Design the moving piston of a pneumatic swivel drive: air pushes on either end, and teeth between them turn a pinion. Distances are from mid-stroke, along the cylinder.

- Cylinder 10 mm. The bore is smooth for seals only from 6.0 to 25.0 mm on the rear side and beyond 6.0 mm in front.
- Pinion: 12 teeth, module 0.7, 20°, profile shift 0.4, axis 7.5 mm from the cylinder's.
- Travel 6.6 mm each way, up to 7.3 mm when adjusted.
- A front stop with its face at 28.1 mm ends the stroke with up to 800 N.
- Rear plug at 31.6 mm.
- Two compact seals 10 × 6 × 1.8 mm, and two guide rings, 8.2 mm inside and 2.2 mm wide.
- A 5 × 2 mm magnet at the rear end for a switch outside.
- A gauge must hold the teeth toward the pinion during assembly.
- 6,000 a year.

With the stop at 28.1 mm and a stroke of 6.6 mm, the nose must stand 21.5 mm from the middle. The body is 9.6 mm, so steel stays 0.2 mm off the cylinder and only the guide rings and seals touch.

Ten tooth gaps at 2.2 mm pitch cover the travel. The seal grooves start 15.7 mm from the middle and are 2 mm wide. At the nominal ends the seals stay between 9.1 and 24.3 mm, inside the smooth bore. The groove floor is 6 mm, the thinnest section that the stop blow crosses: 800 / 28.3 = 28 MPa, with 0.5 mm radii in the corners.

Both ends are turned, the flats milled and the teeth cut. Stainless 420 is then hardened to 46 HRC for the teeth, and the guide seats are ground. A short flat on the tail, level with the tooth tips, keys the gauge. The magnet sits in a pocket 0.6 mm deep and stands 1.4 mm clear of the steel.

The model, in build123d:

```python
"""Rack piston. A piston at each end and teeth toward +x between them; the nose is at +z."""

from math import pi, radians, tan
from build123d import *

LEAD = 0.3
BORE_X = 7.5
MODULE, TEETH, SHIFT, PRESSURE_ANGLE, BACKLASH = 0.7, 12, 0.4, 20, 0.03
PITCH_R, TOOTH_PITCH = MODULE * TEETH / 2, pi * MODULE
RACK_LINE = BORE_X - PITCH_R - SHIFT * MODULE  # from the piston's axis
RACK_D, RACK_NOSE, RACK_TAIL, RACK_GAPS = 9.6, 21.5, 20.6, 10
KEY_FLAT = 2  # on the tail, level with the teeth: the setting gauge keys on it
GUIDE_AT, GUIDE_GROOVE_D, GUIDE_GROOVE_W = 12.4, 8.2, 2.4
SEAL_AT = 15.7
SEAL_GROOVE_D = 6
SEAL_GROOVE_W = 2
SEAL_GROOVE_R = 0.5
MAGNET_POCKET = 5.05
MAGNET_SINK = 0.6
UP = (Align.CENTER, Align.CENTER, Align.MIN)


def turned(points, plane=Plane.XY):
    """A solid of revolution about the plane's normal, from (radius, height) corners."""
    with BuildPart(mode=Mode.PRIVATE) as solid:
        with BuildSketch(Plane.XZ):
            with BuildLine():
                Polyline(*points, close=True)
            make_face()
        revolve(axis=Axis.Z)
    return plane * solid.part


r, tip, root = RACK_D / 2, RACK_LINE + MODULE, RACK_LINE - 1.25 * MODULE

def end(length):
    corners = []
    for at, d, w in ((GUIDE_AT, GUIDE_GROOVE_D, GUIDE_GROOVE_W), (SEAL_AT, SEAL_GROOVE_D, SEAL_GROOVE_W)):
        corners += [(r, at), (d / 2, at), (d / 2, at + w), (r, at + w)]
    return [*corners, (r, length - LEAD), (r - LEAD, length), (0, length)]

def gap(x):
    return TOOTH_PITCH / 4 + BACKLASH / 2 + (x - RACK_LINE) * tan(radians(PRESSURE_ANGLE))

with BuildPart() as rack:
    add(turned([(x, -z) for x, z in reversed(end(RACK_TAIL))] + end(RACK_NOSE)))
    fillet(rack.edges().filter_by(GeomType.CIRCLE).group_by(SortBy.RADIUS)[0], SEAL_GROOVE_R)
    with BuildSketch(Plane.XZ):
        with Locations((tip, 0)):
            Rectangle(r, 2 * GUIDE_AT, align=(Align.MIN, Align.CENTER))
        with Locations((tip, -RACK_TAIL)):
            Rectangle(r, KEY_FLAT, align=(Align.MIN, Align.MIN))
        with GridLocations(0, TOOTH_PITCH, 1, RACK_GAPS):
            Polygon((root, -gap(root)), (tip, -gap(tip)), (tip, gap(tip)), (root, gap(root)), align=None)
    extrude(amount=r, both=True, mode=Mode.SUBTRACT)
    with Locations((0, 0, -RACK_TAIL)):
        Cylinder(MAGNET_POCKET / 2, MAGNET_SINK, align=UP, mode=Mode.SUBTRACT)

result = rack.part
```
